- Wet bearing for the overhung end of a pump shaft, lubricated only by the coolant pumped: water emulsion with fine grit, up to 60 °C, two shifts a day.
- Heights run from the underside of the steel plate that holds it.
- Plate: 304, with a collar of 21 mm bore and 23 mm outside, its top at 4 mm. The bore is straight from 2 mm up. The collar can be heated to 300 °C for fitting.
- Shaft side: a silicon carbide ring, 14.88 mm outside, from −2 to 15 mm, turning at 3,450 rpm with up to 45 N of side load.
- Round it, from 4.9 mm up, turns an impeller eye of 30.8 mm bore. 40 l/min must pass between.
- Yearly need: 20,000, one per pump.

Grit in the coolant would soon score a plastic or bronze bush, so this one is alumina, harder than most grit. It is pressed to shape and fired, then bore and seat are ground in one chucking so that they share an axis.

The bore is 15 mm, 0.12 mm over the ring. Three grooves, 1.5 mm wide, run its full length and let coolant flush grit out. They are pressed in, so they cost no machining.

The seat is 21.05 mm for a 21 mm collar. Steel outgrows alumina by about 21 × 10 × 10⁻⁶ × 40 = 0.008 mm between 20 and 60 °C, so the bush stays tight.

Four millimetres sit in the collar and four stand above as a flange, which stops the bush at the right depth. The load is 45 / (14.88 × 7.4) = 0.4 N/mm². The flange is no wider than the collar, 23 mm, which leaves 330 mm² inside the eye, or 2 m/s at full flow.

CAD program (build123d, mm):

```python
"""Bush. Shrunk into the plate's heated collar, down to its flange."""

from build123d import *

PLATE_T = 1
BUSH_D = 21
BUSH_BORE = 15
BUSH_H = 8
FLUSH_GROOVE = 1.5
COLLAR_H = 4
BUSH_SEAT = BUSH_D + 0.05  # a shrink fit that stays tight in hot coolant


def turned(*profile):
    """A solid of revolution through (r, z) corners."""
    with BuildPart() as part:
        with BuildSketch(Plane.XZ):
            Polygon(*profile, align=None)
        revolve(axis=Axis.Z)
    return part.part


stock = 0.0

bore, seat, flange = BUSH_BORE / 2 - stock, BUSH_SEAT / 2 + stock, BUSH_D / 2 + PLATE_T
with BuildPart() as bush:
    add(turned((bore, 0), (seat, 0), (seat, COLLAR_H), (flange, COLLAR_H), (flange, BUSH_H), (bore, BUSH_H)))
    rims = bush.edges().filter_by(GeomType.CIRCLE).group_by(Axis.Z)
    chamfer(rims[0] + rims[-1], 0.3 + stock)
    with PolarLocations(BUSH_BORE / 2 - 0.2, 3):  # grooves flush the grit out
        Hole(FLUSH_GROOVE / 2)

result = bush.part
```
